A stop switch on a pipe crawler sits on a 4 mm aluminium plate that must stand 8 mm clear of the aluminium front plate behind it. One spacer goes round each of the two M5 screws that join the plates, 76 mm apart. It takes the screw's clamping force, about 5 kN, and must stay tight when someone strikes the switch. The gap is open to dirty water. We fit 24 a year.

This is a piece of stock tube, 10 mm outside with a 2 mm wall, sawn to 8 mm. The 6 mm bore drops over an M5 screw without drilling, and the two sawn ends are its only working faces.

The ring's area is π/4 × (10² − 6²) = 50 mm², so 5 kN presses on it with about 100 MPa. That is well below the yield of 304 and of hard aluminium plate, so neither the spacer nor the plates sink and the screw stays tight. A 1 mm wall on the same outside would give 177 MPa, too near the limit of annealed 304. Stainless needs no coating that clamping could crack.

CAD program (FreeCAD, mm):

```python
"""Spacer."""

import FreeCAD as App
import Part
from FreeCAD import Vector

SPACER_L = 8
SPACER_D = 10
SPACER_WALL = 2


def make_spacer():
    outer = Part.makeCylinder(SPACER_D / 2, SPACER_L)
    bore = Part.makeCylinder(SPACER_D / 2 - SPACER_WALL, SPACER_L)
    return outer.cut(bore)


result = make_spacer()
Part.show(result)
```
